Design the mounting panel inside a control box on a moving carriage. Datum: the carriage's middle and top; x right, y back.

Carriage threads: M5 at x 117, y -190, -80, 35, 188. A partition's foot shares the first three and reaches x 132. A cable chain's end lies on the panel, with M4 screws from below at x 142, 210, y -164. Braking resistor: M4 at 265/-133, 43. Earth stud: M4 at 287/186. An exhaust fitting, 16 across, rises at 266/-202.

A top-hat rail with 1.9 kg of switchgear faces forward at the back: M4 at x 121, 281, 190 high. The hood's right wall, inside face at x 308.5, needs M4 threads 16 high at y -170, 0, 170. Front and back covers stand at y ±213.5.

Everything mounted must be earthed through the panel. Running into the end stop gives 40 m/s² along y. 300 a year.

Floor, switchgear wall and hood flange can be one sheet with two bends, which saves joints and keeps one earth path. I use 4 mm 5052-H32, which bends well at 5.2 mm inside radius, and leave it bare so that every bare metal part screwed to it makes contact. The hood is painted, so its three screws don't count as an earth: it needs its own earth lead, from the earth terminal on the top-hat rail. M4 threads go straight into the sheet, with more than five turns.

The rear wall is 225 mm high. When the carriage hits its end stop, the switchgear pulls with 1.9 x 40 = 76 N at 190 mm, or 14 N m. Over the wall's 197 mm width that is about 27 MPa at the bend. The right flange is 26 mm high and takes the hood's three screws. Wall and flange both stop short of their shared corner, so neither bend gets in the other's way.

An open slot in the front edge clears the exhaust fitting by about 3 mm.

The part in build123d (millimetres):

```python
"""Box floor. Floor, rear mounting wall and a flange for the hood, from one sheet."""

import math
from collections import namedtuple
from build123d import *

RIGHT = (1, 0, 0)
BACK = (0, 1, 0)
FRONT = (0, -1, 0)
UP = (0, 0, 1)
DOWN = (0, 0, -1)
CUT = Mode.SUBTRACT


def grid(first, second):
    return [(a, b) for a in first for b in second]


def both(half, middle=0):
    return middle - half, middle + half


def around(at, points):
    return [(at[0] + a, at[1] + b) for a, b in points]


def row(count, pitch, middle=0):
    return [middle + (k - (count - 1) / 2) * pitch for k in range(count)]


Metric = namedtuple("Metric", "pitch core clear head key seat")
METRIC = {3: Metric(0.5, 2.5, 3.4, 5.5, 2.5, 6.5), 4: Metric(0.7, 3.3, 4.5, 7, 3, 7.5), 5: Metric(0.8, 4.2, 5.5, 8.5, 4, 9.5), 6: Metric(1, 5, 6.6, 10, 5, 11),
          8: Metric(1.25, 6.8, 9, 13, 6, 14.5), 12: Metric(1.75, 10.2, 13.5, 18, 10, 20)}
FLANGE_T = 15
TUBE_L = 520
BASE_Z = TUBE_L + 2 * FLANGE_T
BASE_H = 318
BASE_TOP_T = 11
BEAM_H = 91
BEAM_Z = BASE_Z + FLANGE_T + BASE_H + BASE_TOP_T
BEAM_TOP = BEAM_Z + BEAM_H
SKIN = 1.5
ALLOY_BEND = 1.3
Guide = namedtuple("Guide", "rail_w rail_h screw hole sink height width length body under holes thread")
G20 = Guide(20, 17.5, 5, 6, 8.5, 30, 44, 77.5, 50.5, 4.6, grid(both(18), both(16)), 6)
BLOCK_SEAT = 1
CAR_Y = -1205
CAR_L = 430
CAR_T = 15
EXHAUST_AT = (266, -202)
CAR_Z = BEAM_TOP + G20.height - BLOCK_SEAT
DECK = CAR_Z + CAR_T
CHAIN_END_H = 38
CHAIN_END_SCREW = 18
ChainSize = namedtuple("ChainSize", "name width pitch radius sag bent")  # radius and sag: how far its stops let it bend, forward and back; bent: the joints in its loop
WIDE = ChainSize("Wide chain", 78, 50, 90, -1, 6)
Chain = namedtuple("Chain", "name size fixed moving start along across first last")  # first, last: straight links before and after the bend


def chain_span(size):
    return size.pitch / math.tan(math.pi / 2 / size.bent)


def chain_screws(size, middle=0):
    return both(size.width / 2 - 5, middle)


BOX_X = (-80, 310)
FLOOR_T, FLOOR_X, FLOOR_SCREWS = 4, 100, grid([117], (-190, -80, 35, 188))
HOOD_SIDE_SCREWS = grid(row(3, 170), [16])
REAR_WALL = 208
DIN_AT = (201, 190)
DIN_SCREWS = grid(both(80), [0])
BOX_EARTH = (287, 186)
RESISTOR_AT = (265, -45)
RESISTOR_SCREWS = grid([0], both(88))
Z_CHAIN = Chain("Z chain", WIDE, "frame", "carriage", (176, -687, DECK + FLOOR_T + CHAIN_END_H / 2 - chain_span(WIDE)), FRONT, UP, 16, 2)


def chain_seats(chain):
    """The middle of the screw row of a chain's fixed end and of its moving end."""
    start, along = Vector(chain.start), Vector(chain.along)
    end = start + along * chain.size.pitch * (chain.first - chain.last) + Vector(chain.across) * chain_span(chain.size)
    return start - along * CHAIN_END_SCREW, end - along * CHAIN_END_SCREW


def spots(way, level, points):
    """Places on the face that looks along way at that level; a point is the other two coordinates."""
    k = [abs(v) for v in way].index(1)
    return [Plane((*p[:k], level, *p[k:]), x_dir=BACK if k == 0 else RIGHT, z_dir=way).location for p in points]


def drill(places, d, depth):
    with Locations(*places):
        Cylinder(d / 2, depth, align=(Align.CENTER, Align.CENTER, Align.MAX), mode=CUT)


def clear(places, size, depth):
    drill(places, METRIC[size].clear, depth)


def tap(places, size, depth, blind=False):
    drill(places, size, depth)
    if blind:
        drill(places, METRIC[size].core, depth + 2 * METRIC[size].pitch)


def outline(*corners):
    """A polygon; a corner's third number is its radius."""
    with BuildSketch() as sketch:
        Polygon(*[c[:2] for c in corners], align=None)
        for c in corners:
            if len(c) > 2:
                fillet(sketch.vertices().sort_by_distance((*c[:2], 0))[0], c[2])
    return sketch.sketch


def slots(points, length, width, angle=0):
    with BuildSketch() as sketch:
        with Locations(*points):
            SlotOverall(length, width, rotation=angle)
    return sketch.sketch


def folded(t, *corners):
    """The section of a bent sheet that lies left of the line; a corner's third number is its inside radius, else t."""
    ways = [(Vector(b[:2]) - Vector(a[:2])).normalized() for a, b in zip(corners, corners[1:])]
    near, far = [], []
    for c, a, b in zip(corners, ways[:1] + ways, ways + ways[-1:]):
        other = Vector(c[:2]) + Vector(-a.Y - b.Y, a.X + b.X) * (t / (1 + a.dot(b)))
        r, turn = c[2] if len(c) > 2 else t, a.cross(b).Z
        near.append((*c[:2], r + t * (turn > 0)) if turn else c[:2])
        far.append((other.X, other.Y, r + t * (turn < 0)) if turn else (other.X, other.Y))
    return outline(*near, *far[::-1])


def prism(sketch, way, span, mode=Mode.ADD):
    """Extrudes a sketch between two levels along RIGHT (y, z), BACK (x, z) or UP (x, y)."""
    plane = {RIGHT: Plane.YZ.offset(min(span)), BACK: Plane.XZ.offset(-min(span)), UP: Plane.XY.offset(min(span))}[way]
    extrude(plane * sketch, abs(span[1] - span[0]), dir=way, mode=mode)


right, front, seat = BOX_X[1] - SKIN, SKIN + 1 - CAR_L / 2, chain_seats(Z_CHAIN)[1]
with BuildPart() as p:
    prism(folded(FLOOR_T, (front, 0), (REAR_WALL, 0, ALLOY_BEND * FLOOR_T), (REAR_WALL, 225)), RIGHT, (FLOOR_X, right - 11))
    prism(folded(FLOOR_T, (FLOOR_X, 0), (right, 0, ALLOY_BEND * FLOOR_T), (right, 26)), BACK, (front, REAR_WALL - 14))
    prism(slots([(EXHAUST_AT[0], front)], 44, 22, 90), UP, (0, FLOOR_T), CUT)
    clear(spots(DOWN, 0, FLOOR_SCREWS), 5, FLOOR_T)
    clear(spots(DOWN, 0, grid(chain_screws(WIDE, seat.X), [seat.Y - CAR_Y])), 4, FLOOR_T)
    tap(spots(DOWN, 0, [BOX_EARTH, *around(RESISTOR_AT, RESISTOR_SCREWS)]) + spots(RIGHT, right, HOOD_SIDE_SCREWS) + spots(BACK, REAR_WALL, around(DIN_AT, DIN_SCREWS)), 4, FLOOR_T)

result = p.part
```
